A small motor drives a servo's gear train through this toothed piece on its shaft. Heights in mm from the motor's front face.
- Shaft: 1.5 across, knurled, ending at 3.6. The motor's bearing boss ends at 1.4 and stands still.
- Mating wheel: acetal, 51 teeth, module 0.3, 20° pressure angle, shift −0.5, from 2.45 to 3.45, on an axis 9.0 away. The ratio is 5.67 and the backlash 0.05.
- With this piece already on its shaft, the motor enters the case through a 4.9 hole. The room above narrows to 4.6 and ends at 3.9.
- Torque up to 2.8 mN m in a stall, speed up to 15,500 rpm, with frequent reversals.
- It must not creep along the shaft or slip, and needs no adhesive.
- 100,000 a year.

Grip decides the material. With 9 teeth of module 0.3, only 0.4 mm is left between bore and tooth roots. A plastic rim that thin would relax and slip under constant reversals. Free-cutting brass holds its press and runs well against acetal.

The bore is 1.45 mm, so the knurl of the 1.5 mm shaft bites into it. The blank is turned and drilled from bar in one chucking, which keeps bore and outside true to each other, and the teeth are then hobbed.

The profile is shifted outward by half a module, because 9 plain teeth would be badly undercut. The addendum is cut to 0.85 module to keep a land on the tips. That makes 3.51 mm over the teeth, which passes the 4.9 mm hole easily.

At 2 mm long it covers the wheel's 1 mm face with room at both ends, and clears the bearing boss by 0.2 mm. A 0.15 mm chamfer at the lower end of the bore leads it onto the shaft.

CAD program (build123d, mm):

```python
"""Pinion; z = 0 is its lower end, 1.6 above the motor's front face."""

import math
from build123d import *

STAGE_1 = (0.3, 9, 51, 0.5, 20, 0.85, 0.05)  # module, pinion teeth, wheel teeth, profile shift, pressure angle, the pinion's addendum in modules, backlash
PINION_L = 2
PINION_BORE = 1.45
PINION_CHAMFER = 0.15
UP = (Align.CENTER, Align.CENTER, Align.MIN)


def level(z):
    return Plane.XY.offset(z)


def polar(radius, angle):
    return radius * math.cos(angle), radius * math.sin(angle)


def toothed(z, module, teeth, shift, pressure_angle, addendum, backlash, phase):
    """Involute spur gear with rounded roots, at height z; a tooth stands at phase (in pitches) from +x."""
    alpha = math.radians(pressure_angle)
    pitch_r = module * teeth / 2
    base_r = pitch_r * math.cos(alpha)
    tip_r = pitch_r + module * (addendum + shift)
    root_r = pitch_r - module * (1.25 - shift)
    form_r = max(base_r, root_r + 0.3 * module)
    half_at_base = (math.pi / 2 + 2 * shift * math.tan(alpha) - backlash / 2 / module) / teeth + math.tan(alpha) - alpha
    first, last = (math.sqrt((r / base_r) ** 2 - 1) for r in (form_r, tip_r))
    rolls = [math.sqrt(first**2 + (last**2 - first**2) * k / 5) for k in range(6)]
    flank = [(base_r * math.hypot(1, t), half_at_base - t + math.atan(t)) for t in rolls]
    step = 2 * math.pi / teeth
    rising = [polar(r, phase * step - half) for r, half in flank]
    falling = [polar(r, phase * step + half) for r, half in reversed(flank)]
    with BuildLine() as tooth:
        Spline(rising)
        ThreePointArc(rising[-1], polar(tip_r, phase * step), falling[0])
        Spline(falling)
        ThreePointArc(falling[-1], polar(root_r, (phase + 0.5) * step), polar(form_r, (phase + 1) * step - flank[0][1]))
    with BuildSketch(level(z)) as outline:
        make_face([edge.rotate(Axis.Z, k * 360 / teeth) for k in range(teeth) for edge in tooth.edges()])
    return outline.sketch


def pinion(z, stage, phase=0):
    module, teeth, _, shift, pressure_angle, addendum, backlash = stage
    return toothed(z, module, teeth, shift, pressure_angle, addendum, backlash, phase)


def pinion_tip_d(stage):
    module, teeth, _, shift, _, addendum, _ = stage
    return module * (teeth + 2 * (addendum + shift))


with BuildPart() as gear:
    extrude(pinion(0, STAGE_1), PINION_L)
    tip_r = pinion_tip_d(STAGE_1) / 2
    Cone(tip_r - PINION_CHAMFER, tip_r - PINION_CHAMFER + PINION_L, PINION_L, align=UP, mode=Mode.INTERSECT)
    Cylinder(PINION_BORE / 2, PINION_L, align=UP, mode=Mode.SUBTRACT)
    Cone(PINION_BORE / 2 + PINION_CHAMFER, PINION_BORE / 2, PINION_CHAMFER, align=UP, mode=Mode.SUBTRACT)

result = gear.part
```
